A traction motor bolts to an oil-filled gear case. Its front shield must centre it, carry its front bearing and keep the oil in. The motor is built and run on a bench first, then mounted as a closed unit. Heights are from the gear case's seat toward the motor.

- Gear case: seat in a 136 mm recess, rim face 2 mm up, 146 mm outside. The seat is solid only between three planet rooms.
- Planet hubs, 22 mm across and 36 mm from the axis, reach 5.5 mm up, and their shaft ends 8 mm.
- Rotor shaft: bearing 25 × 47 × 12 mm from 12 mm up; shaft seal 22 × 35 × 7 mm below it.
- Motor case: front face 18 mm up, 86 mm bore, four screw ways on the diagonals, 49 mm from the axis. Outside it is 100 mm square, with its corners cut back to 56 mm from the axis on the diagonals.
- Peak motor torque 6 N m.
- Oil splashes from the gears. 600 a year.

The torque is small, so the shield can be light: aluminium 6061, turned, then drilled and milled, and anodised. One turned body holds the bearing seat, the seal seat and both pilots (135.96 mm into the gear case, 85.9 mm into the motor case), so the shaft stays in line with the gears.

Six countersunk M5 holes on a 62 mm radius reach the solid parts of the seat. They lie outside the motor's body, so the closed motor goes on and off without being opened.

The flange seats under these screws, and its rim stands 0.1 mm off the gear case. A 1.5 mm O-ring in the rim then has 1.15 mm of height, a 23 % squeeze set by metal and not by tightening. The screws lie inside that ring, so each hole has a recess for an O-ring of its own.

Three 25 mm pockets, 9 mm deep, clear the planet hubs. Four blind M5 threads take the motor's tie screws, so no oil passes along them.

The model, in OpenSCAD:

```openscad
/* Motor flange. The motor's front shield. The motor is closed, sealed and run on the bench, and goes on and off the gear case as one.
The gear case's seat lies at z = 53, and z rises toward the motor. */

$fn = 96;
eps = 0.01;

EDGE = 0.5;
PILOT_PLAY = 0.04;
PITCH = [[3, 0.5], [4, 0.7], [5, 0.8], [6, 1], [8, 1.25]];  // ISO coarse
CLEAR = [[3, 3.4], [4, 4.5], [5, 5.5], [6, 6.6], [8, 9]];
COUNTERSINK = 2.24;  // ISO 10642 head over thread
MOTOR_BEARINGS = [[25, 47, 12], [20, 42, 12]];
MOTOR_SEAL = [22, 35, 7];
MODULE = 1;
SUN_TEETH = 12;
PLANET_TEETH = 60;
PLANET_R = MODULE * (SUN_TEETH + PLANET_TEETH) / 2;
PLANET_ANGLES = [30, 150, 270];
CASE_OD = 146;
CASE_END = 55;
CASE_RECESS = 136;
CASE_LAND = 53;
MOTOR_FRONT = 71;
FLANGE_TOP = 61;
FLANGE_STEP = 108;
TIE_THREAD = 9;  // the tie screws' threads are blind
MOTOR_PILOT = 86;
MOTOR_PILOT_H = 4;
MOTOR_PLAY = 0.1;
TIE_R = 49;
MOTOR_BEARING_ZS = [65, 138];
COVER_SCREW_R = 62;
COVER_SCREW_ANGLES = [for (a = PLANET_ANGLES, side = [-1, 1]) a + side * 48];
FLANGE_RELIEF = 88;
FLANGE_BOSS = 56;
FLANGE_BEVEL = 4;
RING_RELIEF = 41;
SEAL_LAND = 28;
HUB_POCKET = [25, 62];
ORING_INSIDE = 137.4;
ORING_GROOVE = [2.1, 1.15];
SCREW_ORING_SEAT = 9.5;
RIM_GAP = 0.1;

module ring_of(r, angles, z, turned_over = false) {
    for (a = angles)
        rotate(a) translate([r, 0, z]) rotate([turned_over ? 180 : 0, 0, 0]) children();
}

function corner(p) = [p[0] / 2, p[1]];

// A turned outline of [diameter, z] corners; a third number chamfers that corner.
function chamfered(profile) = let (n = len(profile)) [
    for (k = [0 : n - 1])
        let (p = profile[k], here = corner(p))
            if (len(p) < 3) here
            else for (other = [profile[(k + n - 1) % n], profile[(k + 1) % n]])
                let (way = corner(other) - here) here + way * p[2] / norm(way)
];

module turned(profile) {
    rotate_extrude($fn = 360) polygon(chamfered(profile));
}

module drill(d, deep) {
    translate([0, 0, -deep]) cylinder(d = d, h = deep + eps);
}

// A blind thread, drilled two pitches deeper.
module tap(m, deep) {
    pitch = lookup(m, PITCH);
    drill(m, deep);
    drill(m - pitch, deep + 2 * pitch);
}

module countersink(m, deep) {
    head_r = COUNTERSINK * m / 2;
    drill(lookup(m, CLEAR), deep);
    translate([0, 0, -head_r]) cylinder(r1 = 0, r2 = head_r + eps, h = head_r + eps);
}

FRONT_BEARING = MOTOR_BEARINGS[0];
TIE_ANGLES = [45 : 90 : 315];
FRONT_END = MOTOR_BEARING_ZS[0] + FRONT_BEARING[2];
SEAL_END = CASE_END + MOTOR_SEAL[2] + EDGE;
FLANGE_RIM = CASE_END + RIM_GAP;
MOTOR_FLANGE = [
    [FLANGE_RELIEF, CASE_LAND],
    [CASE_RECESS - PILOT_PLAY, CASE_LAND, EDGE],
    [CASE_RECESS - PILOT_PLAY, FLANGE_RIM],
    [CASE_OD, FLANGE_RIM],
    [CASE_OD, FLANGE_TOP, FLANGE_BEVEL],
    [FLANGE_STEP, FLANGE_TOP],
    [FLANGE_STEP, MOTOR_FRONT, EDGE],
    [MOTOR_PILOT - MOTOR_PLAY, MOTOR_FRONT],
    [MOTOR_PILOT - MOTOR_PLAY, MOTOR_FRONT + MOTOR_PILOT_H, EDGE],
    [FLANGE_BOSS, MOTOR_FRONT + MOTOR_PILOT_H],
    [FLANGE_BOSS, FRONT_END, EDGE],
    [FRONT_BEARING[1], FRONT_END, EDGE],
    [FRONT_BEARING[1], MOTOR_BEARING_ZS[0]],
    [RING_RELIEF, MOTOR_BEARING_ZS[0]],
    [RING_RELIEF, MOTOR_BEARING_ZS[0] - 1],
    [SEAL_LAND, MOTOR_BEARING_ZS[0] - 1],
    [SEAL_LAND, SEAL_END],
    [MOTOR_SEAL[1], SEAL_END],
    [MOTOR_SEAL[1], CASE_END, EDGE],
    [FLANGE_RELIEF, CASE_END]
];

inside = ORING_INSIDE;
outside = ORING_INSIDE + 2 * ORING_GROOVE[0];
floor_z = CASE_END + ORING_GROOVE[1];

difference() {
    turned(MOTOR_FLANGE);
    turned([[inside, CASE_END], [outside, CASE_END], [outside, floor_z], [inside, floor_z]]);
    ring_of(COVER_SCREW_R, COVER_SCREW_ANGLES, FLANGE_TOP)
        countersink(5, FLANGE_TOP - CASE_LAND);
    // these screws lie inside the big O-ring, so each has its own
    ring_of(COVER_SCREW_R, COVER_SCREW_ANGLES, CASE_LAND, true)
        drill(SCREW_ORING_SEAT, ORING_GROOVE[1]);
    ring_of(TIE_R, TIE_ANGLES, MOTOR_FRONT)
        tap(5, TIE_THREAD);
    // room for the planet wheels' hubs
    ring_of(PLANET_R, PLANET_ANGLES, CASE_LAND, true)
        drill(HUB_POCKET[0], HUB_POCKET[1] - CASE_LAND);
}
```
